Five places on each machine grip a toothed belt, and I want one part for all of them: 1,000 a year.

The belt is HTD, 5 mm pitch, 20 wide, with teeth about 2.1 high on a 1.7 mm back. It lies on a flat or grooved aluminium seat. Each seat has four M4 threads, 14.5 mm either side of the belt's middle and 7 mm either way along it. At three places the teeth face your part; at the other two its flat back does.

The worst grip holds a belt end set to 400 N, plus up to 640 N at the drive's peak. Two grips sit in line at 30 mm pitch along the belt, so stay inside that. The belt mustn't creep, or the drive loses its tension.

Friction alone can't be trusted to hold a belt end at 400 + 640 = 1,040 N, so the teeth have to lock. The clamp is a small 6061-T6 plate, 38 × 25 × 6 mm, milled, tumbled and anodised.

Five grooves at 5 mm pitch, 3 wide and 2.1 deep, take five belt teeth. Each tooth then carries 208 N, or 5.0 MPa on its 20 × 2.1 mm flank. The grooves are 23 mm long, enough for the belt's width, and stop short of the screw holes.

Where the belt's back faces the clamp, the lands between the grooves press it into the seat. Four 4.5 mm holes straddle the belt, so no screw passes through its cords. At 25 mm along the belt, two clamps at 30 mm pitch keep 5 mm between them.

The model, in CadQuery:

```python
"""Belt clamp."""

import cadquery as cq

BOTH = (-1, 1)
BELT_PITCH = 5
BELT_W = 20
CLAMP = (38, 25, 6)
CLAMP_SCREWS = (14.5, 7)
CLAMP_TEETH = 5
CLAMP_GROOVE = (3, 2.1)
CLEARANCE = {3: 3.4, 4: 4.5, 5: 5.5, 6: 6.6, 8: 9, 10: 11}

CLAMP_POINTS = [(s * CLAMP_SCREWS[0], e * CLAMP_SCREWS[1]) for s in BOTH for e in BOTH]
TOOTH_PLACES = [BELT_PITCH * (k - CLAMP_TEETH // 2) for k in range(CLAMP_TEETH)]


def make_belt_clamp():
    return (
        cq.Workplane("XY")
        .box(*CLAMP, centered=(True, True, False))
        .edges("|Z")
        .fillet(2)
        .faces("<Z")
        .workplane(origin=(0, 0, 0))
        .pushPoints([(0, y) for y in TOOTH_PLACES])
        .slot2D(BELT_W + CLAMP_GROOVE[0], CLAMP_GROOVE[0])
        .cutBlind(-CLAMP_GROOVE[1])
        .faces(">Z")
        .workplane(origin=(0, 0, CLAMP[2]))
        .pushPoints(CLAMP_POINTS)
        .hole(CLEARANCE[4])
    )


result = make_belt_clamp()
```
